Side flanges for a toothed-belt pulley, please: one at each end of two pulleys, so 800 a year. They keep a 12 mm belt from wandering off.

From the pulley's axis: tooth tips at 49.56 mm diameter, tooth roots at 42.4 mm, the belt's back at 54 mm. Each end of the pulley has a seat of 41.08 mm diameter, 3 mm long, which stops against the toothed rim; the rim between the seats is 13 mm wide. The flange must end flush with the pulley. Another pulley with flanges of the same size turns on an axis 58 mm away, in the same plane, and they must not touch. The belt only brushes the flange as it runs on. Damp air, aluminium pulley.

The flange is a separate ring, so the tooth gaps can be milled straight through the pulley first. It is turned from 6061-T6 tube, which wastes little metal on a ring with a 41 mm hole, and then anodised.

The 41 mm bore is 0.08 mm smaller than the seat, so a press fit holds it against the belt's light side push. At 3 mm thick it fills the seat and ends flush.

The outside diameter is 56 mm. That stands 1 mm above the belt's back and leaves 2 mm to the neighbouring flange.

The face towards the belt is flat up to the tooth tips, then bevels back until the rim is 1.5 mm thick. The opening widens from 13 to 16 mm, so a belt that comes in off-centre is led back without catching an edge.

CAD program (build123d, mm):

```python
"""Drive flange. The bevel faces the belt."""

from build123d import *

END_OD = 49.56
FLANGE_D = 56
FLANGE_T = 3
FLANGE_EDGE = 1.5
FLANGE_BORE = 41


def half_section(points):
    """The sketch of a turned shape, from (radius, z) corners."""
    with BuildSketch(Plane.XZ) as half:
        with BuildLine():
            Polyline(*points, close=True)
        make_face()
    return half.sketch


r, rim = FLANGE_BORE / 2, FLANGE_D / 2
with BuildPart() as flange:
    revolve(half_section([(r, 0), (rim, 0), (rim, FLANGE_EDGE), (END_OD / 2, FLANGE_T), (r, FLANGE_T)]), Axis.Z)

result = flange.part
```
